Each of a drone's three propellers is held on its motor by two M3 × 18 screws, 12 mm apart, and something must spread their clamping force over the carbon hub, which is 24 mm across and 9 mm thick. The motor's 4 mm centring shaft passes through the hub and ends 12 mm above the motor's seat, and the threads in the motor are 7 mm deep. A front propeller pulls away from its motor with up to 50 N and takes up to 1.2 N·m at 7,500 rpm outdoors; 180 pieces are needed a year.

Screw heads alone would dig into the carbon, so a plain disc goes under them. The pull is only 25 N per screw. Even if clamping friction were lost, the torque would put 1.2 N·m / 12 mm = 100 N of shear on each screw.

The disc is 3 mm thick. With the 9 mm hub that makes 12 mm, so an 18 mm screw enters the motor by 6 mm and stays clear of the thread's 7 mm end. The shaft finishes flush with the disc's face.

At 22 mm across, it stays inside the hub's edge. The centre hole is 4.2 mm and the screw holes 3.4 mm, so the shaft does the centring. The blank is laser-cut from 6061 sheet and drilled in a jig, which keeps the holes symmetrical and the rotor in balance. It is then tumbled.

The model, in OpenSCAD:

```openscad
// Propeller plate.

$fn = 96;

M3_CLEAR = 3.4;
PILOT_D = 4;
PROP_PITCH = 12;
PROP_PLATE = [22, 3];
eps = 0.01;

d = PROP_PLATE[0];
thickness = PROP_PLATE[1];

module bore(x, d, depth) {
    translate([x, 0, -eps])
        cylinder(d = d, h = depth + 2 * eps);
}

difference() {
    cylinder(d = d, h = thickness);
    for (hole = [[0, PILOT_D + 0.2], [PROP_PITCH / 2, M3_CLEAR], [-PROP_PITCH / 2, M3_CLEAR]])
        bore(hole[0], hole[1], thickness);
}
```
